Heads of different kinds must fit the lifting ram of a palletizing gantry, and this part is the adapter between them. Above it is the ram's steel end plate. From the ram's axis that plate has M10 threads on a 130 mm square, 8 mm pins at (−68, 0) and (36, 68) that stand out 12 mm, and a 40 mm way for an air hose and a signal lead. Below, the part offers a face to ISO 9409-1-125-6-M10: an 80 mm pilot bore, six M10 threads on a 125 mm circle and a 10 mm pin hole on that circle at +x. Tools lie flat on the face, so nothing may stand out. It carries 100 kg, and running into an end buffer may add about 2.2 kN sideways. Output is 40 a year.

Two hole patterns have to lie true to each other, which points to milling from a block; 6061-T6 keeps the weight at the ram's end low. The part is 160 mm square, so that the pins at 68 mm keep 8 mm of wall.

The screws into the ram go up from the tool side. Their 16 mm heads are 10 mm high and sit in 18 mm counterbores 11 mm deep, 1 mm below the face. At 20 mm thick the flange keeps 9 mm under those heads and gives the six M10 tool threads two diameters of length, which aluminium needs.

The 80 mm pilot bore runs right through, so hose and lead pass without a separate hole. The tool face, pilot bore, 10 mm pin hole and threads are cut in one holding, so the tool's position doesn't depend on reclamping. The 8 mm pin holes are reamed together with the ram's plate, to a sliding fit.

The part in build123d (millimetres):

```python
"""Tool flange."""

from types import SimpleNamespace as Size
from build123d import *

X, Y, Z = Vector(1, 0, 0), Vector(0, 1, 0), Vector(0, 0, 1)
DOWN = (Align.CENTER, Align.CENTER, Align.MAX)
CLEAR = {4: 4.5, 5: 5.5, 6: 6.6, 8: 9, 10: 11, 12: 13.5, 16: 18, 20: 24}
DOWEL = Size(d=8, l=24, tight=7.98, free=8.02)  # ISO 2338, and the reamed holes that it is pressed and slid into
FLANGE_PIN = Size(d=10, l=24, tight=9.98, free=10.02)
TOOL_FLANGE = Size(w=160, h=20, screws=130, bore=18, sink=11, dowels=((-68, 0), (36, 68)))
TOOL_FACE = Size(circle=125, screws=6, pilot=80)  # ISO 9409-1-125-6-M10, with its pin on +x


def at(x=0, y=0, z=0, up=Z, along=None):
    """A place whose z points along up, and whose x along along."""
    return Location(Plane((x, y, z), x_dir=along or (Y if abs(up.X) > 0.9 else X), z_dir=up))


def four(dx, dy, x=0, y=0):
    return [(x + i * dx / 2, y + j * dy / 2) for i in (-1, 1) for j in (-1, 1)]


def on(face, points):
    return [face * Pos(u, v) for u, v in points]


def holes(d, places, depth=None):
    with Locations(*places):
        if depth:
            Cylinder(d / 2, depth, align=DOWN, mode=Mode.SUBTRACT)
        else:
            Hole(d / 2)


def rounded(w, l, r, plane=Plane.XY):
    with BuildSketch(plane) as sketch:
        RectangleRounded(w, l, r)
    return sketch.sketch


TOOL_PIN = (TOOL_FACE.circle / 2, 0)
TOOL_SCREWS = [(spot.position.X, spot.position.Y) for spot in PolarLocations(TOOL_FACE.circle / 2, TOOL_FACE.screws, 180 / TOOL_FACE.screws)]

f = TOOL_FLANGE
with BuildPart() as flange:
    extrude(rounded(f.w, f.w, 10), amount=f.h)
    with Locations(*on(at(up=-Z), four(f.screws, f.screws))):
        CounterBoreHole(CLEAR[10] / 2, f.bore / 2, f.sink)
    holes(DOWEL.free, f.dowels)
    holes(TOOL_FACE.pilot, [(0, 0)])
    holes(10, TOOL_SCREWS)
    holes(FLANGE_PIN.free, [TOOL_PIN])

result = flange.part
```
